This is the outer wall of a guard over the drive belts of a small forestry machine. It closes a band of 1.5 mm sheet, folded with a 3 mm outside radius, whose corners lie at (0, 0), (0, 148), (-46, 213), (-296, 303), (-411, 303), (-618, 193), (-618, 73) and (-516, 0), in mm to the rear and up from the lower rear corner. Two posts tapped M8 end against its inner face at (-486, 33) and (-256, 23). Pulleys of 164 and 190 mm turn about 25 mm behind it, centred on (-341, 209) and (-109, 103). The belts' heat must get out, and fingers must not get in. It works among mud and branches, and 100 are made a year.

The band fixes the outline, so what remains is thickness, openings and fixing. I use the band's own 1.5 mm S235: equal sheets weld together without one burning through first. The corners are rounded to 3 mm to follow the band's folds.

Eight slots of 55 x 6 mm, in two columns of four around (-226, 148), let warm air out between the two pulleys. A 6 mm slot stops a fingertip well before the pulleys 25 mm behind it.

Two 9 mm holes take the M8 bolts into the posts, with 0.5 mm of play all round for the weldment's error. Outline, slots and holes are all cut in one laser pass, and the face stays flat. It is powder coated after welding.

The model, in build123d:

```python
"""Cover face. x runs to the rear and y up; the lower rear corner, from which the brief measures, lies at (66, 142). z = 0 is the outer face."""

from build123d import *

COVER_T = 1.5
COVER_POSTS = [(-420, 175), (-190, 165)]


def holes(points, d):
    with Locations(*points):
        Circle(d / 2, mode=Mode.SUBTRACT)


COVER_LINE = [(66, 142), (66, 290), (20, 355), (-230, 445), (-345, 445), (-552, 335), (-552, 215)]
COVER_KNEE = (-450, COVER_LINE[0][1])

with BuildPart() as face:
    with BuildSketch():
        Polygon(*COVER_LINE, COVER_KNEE, align=None)
        fillet(vertices(), 2 * COVER_T)
        holes(COVER_POSTS, 9)
        with Locations((-160, 290)):
            with GridLocations(70, 20, 2, 4):
                SlotOverall(55, 6, mode=Mode.SUBTRACT)
    extrude(amount=COVER_T)

result = face.part
```
